When a prosthetic hand carries a bag, this part keeps three fingers hooked. The other hand turns it through a quarter turn from the back of the hand. Distances run along its axis from the hand's middle plane, outward positive. A slider's shelf, 3.3 mm from the axis with the fingers open, moves away by up to 8.1 mm as they close; it must be propped at 5.1, 5.8 or 6.9 mm, and then presses with up to 680 N. The shelf comes in from one side and ends 1.5 mm past the axis. A fixed cradle of 3.2 mm radius backs the axis from −5.3 to 2.6 mm, with a 4.1 mm eye below it down to −7. The hand's cover has an 11.4 mm bore from 13.7 mm outward and a surface near 21 mm. A rubber ring 8 × 2 mm must hold the setting. 200 a year.

Three heights mean a cam with three flats, 8.4, 9.1 and 10.2 mm from the axis, set 22° apart. Flats don't turn under load, as a smooth spiral would.

The cam is 7.6 mm wide and lies opposite the cradle, along the same length, so 680 N goes straight across the 6 mm shaft in compression and hardly bends it. On the lowest flat the load spreads over about 7.6 × 3.1 mm, 29 MPa. PA12 takes that for a walk home, but would creep under a bag left hanging.

Cam, shaft and knob are one printed piece, built upright so that the journals come out round. A 3.5 mm tip runs in the eye. A 13 mm collar under the cover keeps the lock in. The 11 mm knob has a groove with an 8 mm root for the rubber ring, and a ridge 3 mm wide and 4 mm high that two fingers can turn.

The part in CadQuery (millimetres):

```python
"""Carry lock. Turned until it stops, it stands the highest flat that the handle in the fingers allows on the finger slider, which keeps them hooked; z runs along its axis, outward from the hand's middle plane."""

import math
import cadquery as cq

GAP = 0.3  # between sintered pieces that pass each other
LOCK = (-21.6, 60.8)
LOCK_SHAFT = 6
LOCK_CAM = (-5, 2.6)
LOCK_TIP = (3.5, 2)
LOCK_THROWS = (5.1, 5.8, 6.9)
LOCK_STEP = 22
LOCK_TURN = 90
LOCK_SETTINGS = [LOCK_TURN - n * LOCK_STEP for n in reversed(range(len(LOCK_THROWS)))]
SHELF = LOCK[1] - LOCK_SHAFT / 2 - GAP
KNOB_D, KNOB, KNOB_COLLAR, KNOB_GRIP, LOCK_RING, LOCK_RING_Y = 11, (13.4, 20.8), (13, 1.2), (3, 4), (8, 2), 16.2  # knob: from z, to z; grip: width, height


def turned(point, angle, about=(0, 0)):
    """A point of a plane, turned counter-clockwise."""
    u, v, a = point[0] - about[0], point[1] - about[1], math.radians(angle)
    return about[0] + u * math.cos(a) - v * math.sin(a), about[1] + u * math.sin(a) + v * math.cos(a)


def polar(radius, angle, about=(0, 0)):
    return turned((about[0] + radius, about[1]), angle, about)


lock = (
    cq.Workplane("XY")
    .workplane(offset=LOCK_CAM[0] - LOCK_TIP[1])
    .circle(LOCK_TIP[0] / 2)
    .extrude(LOCK_TIP[1])
    .faces(">Z")
    .workplane()
    .circle(LOCK_SHAFT / 2)
    .extrude(KNOB[0] - KNOB_COLLAR[1] - LOCK_CAM[0])
    .faces(">Z")
    .workplane()
    .circle(KNOB_COLLAR[0] / 2)
    .extrude(KNOB_COLLAR[1])
    .faces(">Z")
    .workplane()
    .circle(KNOB_D / 2)
    .extrude(KNOB[1] + KNOB_GRIP[1] - KNOB[0])
    .faces("<Z")
    .edges()
    .chamfer(0.4)
    .faces(">Z")
    .edges()
    .fillet(2)
)

beside_grip = (
    cq.Workplane("XY")
    .workplane(offset=KNOB[1])
    .pushPoints([(0, side * (KNOB_D + KNOB_GRIP[0]) / 2) for side in (-1, 1)])
    .rect(2 * KNOB_D, KNOB_D)
    .extrude(KNOB_GRIP[1])
)
groove = (
    cq.Workplane("XY")
    .workplane(offset=LOCK_RING_Y - 0.6 * LOCK_RING[1])
    .circle(KNOB_D)
    .circle(LOCK_RING[0] / 2)
    .extrude(1.2 * LOCK_RING[1])
)  # for the O-ring that holds it as set

flats = [(LOCK[1] - SHELF + throw) / math.cos(math.radians(LOCK_STEP / 2)) for throw in LOCK_THROWS]
cam = (
    cq.Workplane("XY")
    .workplane(offset=LOCK_CAM[0])
    .polyline([(0, 0), *[polar(radius, 90 + angle + side * LOCK_STEP / 2) for radius, angle in zip(flats, LOCK_SETTINGS) for side in (-1, 1)]])
    .close()
    .extrude(LOCK_CAM[1] - LOCK_CAM[0])
)

result = lock.cut(beside_grip).cut(groove).union(cam)
```
